This frame holds an oil window on the side of a gear shaper's sliding saddle. The saddle's wall has an opening of 110 × 50 mm. Over it lie a rubber gasket, 1.5 mm thick and to be squeezed to 1.25 mm, and a clear acrylic pane 3 mm thick, both 121.6 × 60.6 mm with 14 mm corners. When the saddle runs back, the column's wall passes 12 mm from the saddle's face. Oil splashes inside, and cutting oil and chips fall outside. The yearly need is 40.

The passing wall rules the section: everything, screw heads included, must stay inside 12 mm. The frame is 8 mm thick and its six M5 screws are countersunk flush, so 4 mm remain.

A rebate 4.25 mm deep takes the 3 mm pane and the gasket at 1.25 mm. The frame then seats on the iron before the acrylic can be overtightened. The rebate is 122 × 61 mm, 0.2 mm clear of the pane all round. The sight opening of 114 × 53 mm leaves a lip 4 mm wide and 3.75 mm thick over the pane's edge.

Outside the rebate the frame runs out to 160 × 91 mm, which gives the screws a land of 15 mm or more. Three screws along each long side keep the gasket pressed in the middle too.

I mill it from 6061-T6 plate. At 40 a year no casting pattern is worth making, and aluminium does not rust in the splash.

CAD program (FreeCAD, mm):

```python
"""Saddle window."""

import FreeCAD as App
import Part
from FreeCAD import Vector

UP = Vector(0, 0, 1)


def both(half, middle=0):
    return middle - half, middle + half


def grid(us, vs):
    return [(u, v) for u in us for v in vs]


CLEAR = {3: 3.4, 4: 4.5, 5: 5.5, 6: 6.6, 8: 9, 10: 11, 12: 13.5, 16: 17.5, 20: 22}
GASKET_GAP = 1.25
SADDLE_PANE = ((114, 53), 10)
PANE_T = 3


def window_screws(size):
    """The screws' diameter, their spots, and the grip from the joint face to the heads."""
    return 5, grid((*both(size[0] / 2 - 12), 0), both(size[1] / 2 - 9)), 8


SADDLE_WINDOW = (160, 91)
SADDLE_WINDOW_SCREWS = window_screws(SADDLE_WINDOW)


def block(x, y, z, r):
    """A block between limits, with radius r on the edges along z."""
    box = Part.makeBox(x[1] - x[0], y[1] - y[0], z[1] - z[0], Vector(x[0], y[0], z[0]))
    upright = [e for e in box.Edges if abs(e.tangentAt(e.FirstParameter).z) > 0.99]
    return box.makeFillet(r, upright)


def clearance(screws):
    """Clearance holes for a set of countersunk screws."""
    d, spots, grip = screws
    holes = []
    for u, v in spots:
        holes.append(Part.makeCylinder(CLEAR[d] / 2, grip, Vector(u, v, 0), UP))
        sink = 0.62 * d
        holes.append(Part.makeCone(d / 2, 1.12 * d, sink, Vector(u, v, grip - sink), UP))
    return holes


def window_frame(size, opening, r, screws):
    grip = screws[2]
    frame = block(both(size[0] / 2), both(size[1] / 2), (0, grip), r)
    frame = frame.cut(block(both(opening[0] / 2), both(opening[1] / 2), (0, grip), r))
    frame = frame.cut(block(both(opening[0] / 2 + 4), both(opening[1] / 2 + 4), (0, GASKET_GAP + PANE_T), r + 4))
    for hole in clearance(screws):
        frame = frame.cut(hole)
    return frame.removeSplitter()


result = window_frame(SADDLE_WINDOW, *SADDLE_PANE, SADDLE_WINDOW_SCREWS)
Part.show(result)
```
